A push-on wheel centre for a classroom robot car. Distances run outward from the end of the shaft.
- Shaft: 5.4 across and 3.7 over two flats at their root, narrowing 0.6 degrees a side outward; the flats are 8 long. The gearbox's boss ends at -8.2.
- Tyre: rubber, mid-plane at +8.7, free bore 50.2, beads 21.2 wide overall. It is stretched on by hand, must not creep off sideways, and has side lips that reach over edges of 53.5 diameter.
- Torque to 0.095 N m; 6.4 N of weight and 4.5 N of side force at the tread, 33 from the axis.
- Pushed on and pulled off by pupils, without tools.
- Visible outside, so it should look like a car wheel. Cheap; 40,000 a year.

At this number a mould pays, and ABS is stiff enough and looks good without finishing. The tyre's seat is 51.2 across, 1 mm over the free bore, so the tyre sits in tension between two flanges of 53.5. That groove is an undercut, so two slides form it.

The hub is 8.4 across and reaches 7.5 inward from the shaft's end, which leaves 0.7 to the gearbox. Its socket follows the shaft's taper, 0.02 under its size, with a crush rib on each flat: a firm push fit despite moulding scatter, and the flats carry the torque. At 0.095 N m each flat takes about 36 N on half its width, some 2.5 MPa. A 45 degree lead-in helps the pupil find the shaft.

Five spokes join the hub to the barrel. They are hollow from behind and leave about 1.6 in front, close to the barrel's wall, so their own faces don't sink. Left solid, the face would sink elsewhere: the ring between the windows and the tyre's seat would be 3.3 thick and 6 deep, the edge of the dish round the centre up to 4.4 thick, and the corners where two spokes meet 2.6 thick and 6 deep. So all three are cored from behind. The barrel's bore runs on behind the ring between the spokes, which leaves about 1.8 under the tyre's seat, and the spokes' hollows end at the barrel's wall. The recess round the hub follows the dish, 1.3 to 1.5 behind it; it is 20 across and opens into the spokes' hollows, which leaves 1.5 to 1.9 in the corners. Small spots about 3 thick remain at the spokes' ends, where their walls run into the barrel. A core also runs up the middle of the hub beyond the socket; the wall round it is still 2.6, and 3 where it meets the dish's floor, which is only 1.4 thick. That floor will show a mark, and the spots at the spokes' ends may, so the mould has a fine texture over the whole outer face to hide them. The dimples on the spokes are decoration.

CAD program (CadQuery, mm):

```python
"""Rim. z = 0 is its inner edge and z points outward; the shaft ends at z = 3.3. The mould gives the outer face a fine texture."""

import math
import cadquery as cq

DRAFT, PIN_DRAFT = 1, 0.6
BOX_Y = 38.9
BOX_HALF_T = 9.4
SHAFT_D, SHAFT_FLATS, SHAFT_OUT = 5.4, 3.7, 9  # the TT motor's double-flat shaft
SHAFT_END, FLATS_Z = BOX_HALF_T + SHAFT_OUT, BOX_HALF_T + 1
GRIP = 0.02
CRUSH, CRUSH_R = 0.1, 0.3  # height and radius of the crush ribs in the pressed bores
RIM_Y, RIM_W = 54, 24
FLANGE_R, FLANGE_T, BEAD_R = 26.75, 1.2, 25.6
BARREL_R, RING_R = 24, 22.3
SPOKES, SPOKE_BACK_Z, SPOKE_FACE_Z, SPOKE_TIP_W, SPOKE_SPREAD, SPOKE_WALL = 5, 16.8, 22.8, 5.2, 14.5, 1.4
DISH_R, DISH_FLAT_R, DISH_Z = 8.3, 4, 19.8
HUB_D, HUB_Z = 8.4, -4.2
SOCKET_FLOOR_Z = BOX_Y + SHAFT_END - RIM_Y


def double_flat(d, flats):
    return cq.Sketch().circle(d / 2).rect(flats, d + 1, mode="i")


def ribbed(bore, across, ribs):
    """A bore's outline with crush ribs, which stand on a circle of that diameter."""
    return bore.parray(across / 2 + CRUSH_R - CRUSH, 0, 360, ribs).circle(CRUSH_R, mode="s").reset()


def shaft_socket(grip):
    """The outline of a socket for the TT motor's shaft, with a crush rib on each flat."""
    return ribbed(double_flat(SHAFT_D - grip, SHAFT_FLATS - grip), SHAFT_FLATS - grip, 2)


def core_pins(places, d, z0, z1):
    """Moulded holes of d at z0, which narrow toward z1."""
    return cq.Workplane("XY", origin=(0, 0, z0)).pushPoints(places).circle(d / 2).extrude(z1 - z0, taper=PIN_DRAFT)


def spoke_window(reach=RING_R, spoke_w=SPOKE_TIP_W, corner=1):
    """The opening between two spokes, on +x, out to the radius reach."""
    half = math.radians(180 / SPOKES)
    tip_x = RING_R * math.cos(half) + spoke_w / 2 * math.sin(half)
    tip_y = RING_R * math.sin(half) - spoke_w / 2 * math.cos(half)
    slope = half + math.radians(SPOKE_SPREAD)
    valley = tip_x - tip_y / math.tan(slope)
    side = math.sqrt(reach**2 - (valley * math.sin(slope)) ** 2) - valley * math.cos(slope)
    x, y = valley + side * math.cos(slope), side * math.sin(slope)
    return (
        cq.Sketch()
        .segment((valley, 0), (x, -y))
        .arc((x, -y), (reach, 0), (x, y))
        .segment((x, y), (valley, 0))
        .assemble()
        .vertices("<X").fillet(3.5).reset()
        .vertices(">X").fillet(corner).reset()
    )


def around(tool, start=0):
    """Copies of a tool about the axle, one per spoke."""
    return cq.Workplane("XY").polarArray(0, start, 360, SPOKES).eachpoint(lambda loc: tool.val().moved(loc))


hollow = SPOKE_FACE_Z - SPOKE_BACK_Z - SPOKE_WALL - 0.2
hollow_in, hollow_out = DISH_R + 0.4, BARREL_R - 0.2  # radii between which the face is cored from behind

rim = (
    cq.Workplane("XZ")
    .polyline([
        (DISH_FLAT_R, DISH_Z), (0, DISH_Z), (0, HUB_Z), (HUB_D / 2 - 0.25, HUB_Z), (HUB_D / 2, SPOKE_BACK_Z), (BARREL_R - 0.1, SPOKE_BACK_Z),
        (BARREL_R + 0.2, 0.5), (BARREL_R + 0.7, 0), (FLANGE_R, 0), (FLANGE_R, FLANGE_T), (BEAD_R, FLANGE_T + 0.2),
        (BEAD_R, RIM_W - FLANGE_T - 0.2), (FLANGE_R, RIM_W - FLANGE_T), (FLANGE_R, RIM_W - 0.4), (FLANGE_R - 0.4, RIM_W),
        (BARREL_R + 0.6, RIM_W), (BARREL_R + 0.2, RIM_W - 0.6), (RING_R + 1.1, RIM_W - 0.7), (RING_R + 0.8, SPOKE_FACE_Z), (DISH_R, SPOKE_FACE_Z),
    ])
    .radiusArc((DISH_FLAT_R, DISH_Z), 9)
    .close()
    .revolve(360, (0, 0, 0), (0, 1, 0))
)

back = cq.Workplane("XY", origin=(0, 0, SPOKE_BACK_Z))
window = back.placeSketch(spoke_window()).extrude(SPOKE_FACE_Z - SPOKE_BACK_Z, taper=-2 * DRAFT)
rim = rim.cut(around(window, 180 / SPOKES))
face = rim.faces("|Z").filter(lambda f: abs(f.Center().z - SPOKE_FACE_Z) < 0.01).val()
rim = rim.newObject([edge for wire in face.innerWires() for edge in wire.Edges()]).fillet(0.4)

# the spokes are hollow at the back, and the barrel's bore runs on behind the ring between them
back = cq.Workplane("XY", origin=(0, 0, SPOKE_BACK_Z))
wide = (SPOKE_TIP_W + 3.8) / 2
narrow = wide - (hollow_out - hollow_in) * math.tan(math.radians(SPOKE_SPREAD))
spoke_core = (
    back.polyline([(hollow_in, -wide), (hollow_out, -narrow), (hollow_out, narrow), (hollow_in, wide)])
    .close()
    .extrude(hollow, taper=DRAFT)
)
rim = rim.cut(around(spoke_core))
back = cq.Workplane("XY", origin=(0, 0, SPOKE_BACK_Z))
ring_core = back.placeSketch(spoke_window(hollow_out, SPOKE_TIP_W + 0.2, 0.4)).extrude(hollow, taper=DRAFT)
rim = rim.cut(around(ring_core, 180 / SPOKES))

# the recess round the hub follows the dish, and opens into the spokes' hollows
start, end = (HUB_D / 2 + 0.3, DISH_Z - SPOKE_WALL), (DISH_R + 0.3, SPOKE_BACK_Z + hollow)
recess = (
    cq.Workplane("XZ")
    .polyline([start, (HUB_D / 2 + 0.3, SPOKE_BACK_Z), (DISH_R + 1.7, SPOKE_BACK_Z), (DISH_R + 1.6, SPOKE_BACK_Z + hollow), end])
    .radiusArc(start, 9 + SPOKE_WALL)
    .close()
    .revolve(360, (0, 0, 0), (0, 1, 0))
)
rim = rim.cut(recess)

for r in (12.5, 18):
    dimples = cq.Workplane("XY", origin=(0, 0, SPOKE_FACE_Z + 0.7)).polarArray(r, 0, 360, SPOKES).sphere(0.9, combine=False)
    rim = rim.cut(dimples)

socket = (
    cq.Workplane("XY", origin=(0, 0, BOX_Y + FLATS_Z - RIM_Y))
    .placeSketch(shaft_socket(GRIP))
    .extrude(SHAFT_END - FLATS_Z, taper=PIN_DRAFT)
)
lead_in = (
    cq.Workplane("XY", origin=(0, 0, HUB_Z))
    .placeSketch(double_flat(SHAFT_D + 0.7, SHAFT_FLATS + 0.7))
    .extrude(0.6, taper=45)
)
rim = rim.cut(socket).cut(lead_in)
rim = rim.cut(core_pins([(0, 0)], 3.2, SOCKET_FLOOR_Z, DISH_Z - SPOKE_WALL))

result = rim
```
